- Corrects the last of a rotor's unbalance at its front end: typically 140 g·mm, different on each rotor.
- Datum: spin axis and the back face of the front ring, which is flat from radius 102.5 to 111.5 mm.
- Typical place: behind the ring, 141° round from the strut.
- A rail stands on one side and a rod holder on the other, with about 25 mm free between them. A welding torch can't get into the gaps at the ends.
- It must never come off at 2,000 rpm, nor leave a crevice that holds water.
- Deionised water, 20 to 60 °C; electropolished with the rotor.
- 200 a year.

A thick block needs a weld all round, and here its ends can't be reached. So the weight is a thin strip stood on edge: 1.5 mm radially, 6 mm deep and 18 mm long. One bead along its face fuses right through the 1.5 mm and closes the joint on the far side as well.

At 1.3 g and radius 108 mm it gives 140 g·mm. At 2,000 rpm it pulls only 0.0013 × 0.108 × 209² = 6 N, which the bead carries easily. The 18 mm length leaves a few millimetres to the neighbour at each end.

It is 316L, so it welds and polishes with the ring. It is sawn from strip and deburred; the balancer cuts the length to suit each rotor.

CAD program (CadQuery, mm):

```python
"""Ring weight, drawn about its own middle: x is radial, y runs along the spin axis toward the ring, z along the strip.

The face at y = 3 lies on the back of the ring, with the middle 108 mm from the spin axis.
"""

import cadquery as cq

WEIGHT_BAR = 6
WEIGHT_STRIP = 1.5  # the ring weight is a strip on edge, which one bead along its face fuses through
RING_WEIGHT_L = 18
w = WEIGHT_STRIP
h = WEIGHT_BAR
length = RING_WEIGHT_L

result = cq.Workplane("XY").box(w, h, length)
```
